On a forklift's power panel, a short conductor joins the transformer's output to the post where the motor cable is bolted on.

Measure from the post's M6 stud, at its seat:
- The transformer's terminal is a level copper flag with an M8 bolt, 43.9 mm away horizontally. Its top face is 27 mm below the seat. The conductor lies on both.
- Wound coils vary: the M8 bolt may sit 2.5 mm nearer or farther.
- A live aluminium block lies under the post, its top 24 mm below the seat. Towards the flag it reaches 14.5 mm from the stud's axis. Keep at least 2 mm away; contact would bypass the thyristor that controls the motor.
- A cable lug on top of the conductor reaches 10 mm from the stud towards the flag. The M8 washers are 20 mm across.
- 150 A for an hour, 450 A for 10 s, in still air at 50 °C.
- Quantity: 1,500 a year.

The link has to drop 27 mm within a 43.9 mm span and pass the edge of a live block. It is copper sheet, 20 x 3 mm, laser-cut and bent twice, so it needs no tool of its own.

Its 60 mm² carries 150 A at 2.5 A/mm². At 450 A it warms by about 3 K in 10 s. The 20 mm width also matches the M8 washer.

The sloping leg turns down 15 mm from the stud and leans outwards at 70° to the horizontal. That keeps it more than 7 mm from the block; a vertical leg from the same point would touch the block's corner. The upper flat runs nearly 12 mm from the stud before the bend starts, so the cable lug lies flat.

At the flag, a 14 x 9 mm slot lets the M8 bolt move 3 mm either way, which covers the coil's scatter. The post's position is fixed, so a round 6.6 mm hole is enough there. Both bends have a 3 mm inside radius, equal to the thickness, and stay over 8 mm from the holes.

CAD program (CadQuery, mm):

```python
"""Stepped link."""

from math import dist, radians, tan
import cadquery as cq

CLEAR = {4: 4.5, 5: 5.5, 6: 6.6, 8: 9, 10: 11}
PLATE_T = 6
SHEET_T = 0.5
BLOCK_T = 22
BLOCK_Z = PLATE_T + SHEET_T
DECK = BLOCK_Z + BLOCK_T
POST_H = 23
POST_PROUD = 1
POST_TOP = DECK + POST_H + POST_PROUD
MOTOR_POST_AT = (220, 42)
STACK = 24
CORE_AT = (298, 60.5)
CORE_TURN = -43
TRANSFORMER = cq.Location((*CORE_AT, 0), (0, 0, 1), CORE_TURN)
FORMER_PLAY = 0.3
FORMER_T = 1.5
SECONDARY_T = 6.5
BARRIER_WRAP_T = 0.5
PRIMARY_T = 7
ON_SECONDARY = FORMER_T + SECONDARY_T
ON_BARRIER = ON_SECONDARY + BARRIER_WRAP_T
COPPER_T = 3
COPPER_R = 3
FLAG_X = -3.5
START_Y = -(STACK / 2 + FORMER_PLAY + ON_BARRIER + COPPER_T / 2)
FINISH_Y = START_Y - COPPER_T - PRIMARY_T
FINISH_Z = 24
FINISH_BOLT = 18.5
FINISH_FLAG = TRANSFORMER * cq.Location((FLAG_X, FINISH_Y, FINISH_Z))
FINISH_BOLT_AT = (FINISH_FLAG * cq.Location((0, -FINISH_BOLT, 0))).toTuple()[0][:2]
STEP_W, STEP_END, STEP_AT, STEP_ANGLE = 20, 11, 15, 70
STEP_SLOT = 14  # takes up the scatter of the coil
STEP_SPAN, STEP_DROP = dist(MOTOR_POST_AT, FINISH_BOLT_AT), POST_TOP - FINISH_Z - COPPER_T / 2


def step_line():
    high, low = COPPER_T / 2, COPPER_T / 2 - STEP_DROP
    return [(-STEP_END, high), (STEP_AT, high), (STEP_AT + STEP_DROP / tan(radians(STEP_ANGLE)), low), (STEP_SPAN + STEP_END, low)]


def bent_strip(corners, thickness, radius, width):
    """Strip stepped down along a centre line, with that inside radius."""
    (x0, high), (x1, _), (x2, low), (x3, _) = corners
    half = thickness / 2
    mitre = half * tan(radians(STEP_ANGLE / 2))
    top = [(x0, high + half), (x1 + mitre, high + half), (x2 + mitre, low + half), (x3, low + half)]
    bottom = [(x0, high - half), (x1 - mitre, high - half), (x2 - mitre, low - half), (x3, low - half)]
    strip = cq.Workplane("XZ").polyline(top + bottom[::-1]).close().extrude(width / 2, both=True)
    bends = [
        (top[1], radius + thickness),
        (bottom[1], radius),
        (top[2], radius),
        (bottom[2], radius + thickness),
    ]
    for (x, z), r in bends:
        strip = strip.edges(cq.selectors.NearestToPointSelector((x, 0, z))).fillet(r)
    return strip


strip = bent_strip(step_line(), COPPER_T, COPPER_R, STEP_W)
hole = cq.Workplane("XY").circle(CLEAR[6] / 2).extrude(COPPER_T)
slot = (
    cq.Workplane("XY", origin=(STEP_SPAN, 0, -STEP_DROP))
    .slot2D(STEP_SLOT, CLEAR[8])
    .extrude(COPPER_T)
)
link = strip.edges("|Z").fillet(COPPER_R).cut(hole).cut(slot)

result = link
```
